Please design the end closure of a spring cylinder that helps lift a robot's arm. A rod pulls a piston toward this end and squeezes three nested springs against the closure, with up to 52 kN.

Measure from the barrel's end face, outward positive.

- Barrel: 252 bore, 294 flange, room for M8 threads on a 272 circle.
- Springs, outside diameter and wire: 238 and 27, 174 and 21, 122 and 15. They must stay centred. Their seats are at -8, -14 and -20.
- Rod: 40 mm, sliding 200 mm in two bought bushes, 44 outside and 40 long. The barrel swings, so the rod must be guided well.
- The piston comes as near as -268. Outside, the rod's end collar, 54 across with two flats 41 apart, comes as near as +42 in work. While the rod end is unpinned, the springs draw the collar onto the closure with 15 kN, and the closure must hold it.

It works indoors. One is needed per robot, 60 robots a year.

One piece has to take the springs' thrust, centre them and guide the rod. A ductile iron casting brings the long guide tube close to shape; turning it from a solid bar would cut most of the metal away. The seats are then machined.

Three steps of 6 mm face the springs. Each step's shoulder fits inside one spring with 1 mm of play all round, and the faces of the first two seat the next smaller springs.

The guide runs from -176 to +36. With a bush in each end, their middles stand 172 mm apart, over four rod diameters, which keeps tilt small. The tube is at most 76 mm across beside the inner spring, whose bore is 92. In work both ends clear the piston and the collar. With the rod end unpinned, the collar rests on the outer end, on a ring from 46 to 54 mm across round the bush. The collar's flats leave 386 mm² of that ring in touch: 15000 N / 386 mm² = 39 MPa, which the iron bears easily.

The springs push the lid off the barrel, so its screws carry the full thrust. Twelve M8 take 52 / 12 = 4.3 kN each through a flange 14 mm thick. A pilot 251.9 mm across centres it in the barrel.

The model, in CadQuery:

```python
"""Balancer lid."""

import cadquery as cq

LEAD_IN = 1
BARREL_D = 276
BARREL_BORE = 252
LID_T, LID_SPIGOT, LID_NOSE, LID_GUIDE = 14, 8, 36, -176
SPRING_STEP = 6
PIN_D = 40
BUSHES = {"Rod bush": (PIN_D, 44, 40)}  # bore, outside and length
SPRINGS = {"Outer spring": (27, 238, 6.5, 580), "Middle spring": (21, 174, 9, 548), "Inner spring": (15, 122, 12.5, 518)}
CLEAR = {3: 3.4, 4: 4.5, 6: 6.6, 8: 9, 10: 11, 12: 13.5, 16: 17.5, 20: 22, 24: 26}

LID_PILOT = BARREL_BORE - 0.1
FLANGE_R = BARREL_D / 2 + 9


def spring_steps(z, way):
    """From the outer spring's seat inward: each step centres one spring and seats the next."""
    return [(outside / 2 - wire - 1, z + way * SPRING_STEP * (k + up)) for k, (wire, outside, _, _) in enumerate(SPRINGS.values()) for up in (0, 1)]


def lid_seats():
    return [(LID_PILOT / 2, 0), (LID_PILOT / 2, 1 - LID_SPIGOT), (LID_PILOT / 2 - 1, -LID_SPIGOT), *spring_steps(-LID_SPIGOT, -1)]


def rod_bore():
    """The bore's half section from the guide's end up to the nose, with a bush seat at each mouth."""
    _, outside, length = BUSHES["Rod bush"]
    r, core = outside / 2, PIN_D / 2 + 1
    return [
        (r + LEAD_IN, LID_GUIDE),
        (r, LID_GUIDE + LEAD_IN),
        (r, LID_GUIDE + length),
        (core, LID_GUIDE + length),
        (core, LID_NOSE - length),
        (r, LID_NOSE - length),
        (r, LID_NOSE - LEAD_IN),
        (r + LEAD_IN, LID_NOSE),
    ]


def round_edge(body, r, fillet):
    """Rounds the turned edge of radius r."""
    return body.edges("%CIRCLE").filter(lambda e: abs(e.radius() - r) < 0.01).fillet(fillet)


def lid_casting():
    """It seats the springs and guides the rod in two bushes"""
    seats = lid_seats()
    body = (
        cq.Workplane("XZ")
        .polyline([
            (40, LID_NOSE),
            (44, LID_T),
            (FLANGE_R - 0.5, LID_T),
            (FLANGE_R, 0),
            *seats,
            (38, seats[-1][1]),
            (34, LID_GUIDE),
            *rod_bore(),
        ])
        .close()
        .revolve(360, (0, 0, 0), (0, 1, 0))
    )
    for r, fillet in ((44, 6), (FLANGE_R - 0.5, 2), (38, 3)):
        body = round_edge(body, r, fillet)
    return body


# lid screws
lid = (
    lid_casting()
    .copyWorkplane(cq.Workplane("XY", origin=(0, 0, LID_T)))
    .polarArray((BARREL_D - 4) / 2, 15, 360, 12)
    .hole(CLEAR[8], LID_T + 1)
)

result = lid
```
